- Purpose: a wet passage through a sealed, dry rolling head. It houses a camera's flexible neck while the camera is parked.
- The neck is Ø20 over its coils and must slide in and out freely, with grit about.
- Datum: front face of the head's collar. The passage runs from 7 to 112 behind it.
- Front: glued into the collar over 8 mm, in a bore made to suit.
- Rear: glued to a joining bush, made to suit, which leads on to a narrower tube.
- Neighbour: a motor of Ø22 lies parallel, its axis 23.2 from the passage's axis.
- Outside pressure: 0.5 bar test gas.
- 60 a year.

Two neighbours leave a narrow band for the wall. The neck needs more than 20 inside, and the motor leaves 23.2 − 11 = 12.2 of radius outside.

Drawn stainless tube of 23.8 mm (15/16 inch) with a 1.2 wall fits between them. Its bore is 21.4, which gives the neck 1.4 of play, and it passes the motor with 0.3 to spare. Stainless 304 stands the sewage and the rubbing coils.

I saw it to 105 and leave the rest as drawn: no threads, seats or steps. The glued joints at both ends seal it, so it needs no grooves that would thin the wall. At 0.5 bar the hoop stress is 0.05 × 11.9 / 1.2 = 0.5 MPa, so pressure does not decide the wall.

CAD program (CadQuery, mm):

```python
"""Neck liner. z runs forward from its rear end, which lies 112 behind the front face of the head's collar."""

import cadquery as cq

LINER_WALL = 1.2
NECK_LINER_D = 23.8
NECK_LINER_LENGTH = 105

# takes the camera's neck while the camera is parked
result = (
    cq.Workplane("XY")
    .circle(NECK_LINER_D / 2)
    .circle(NECK_LINER_D / 2 - LINER_WALL)
    .extrude(NECK_LINER_LENGTH)
)
```
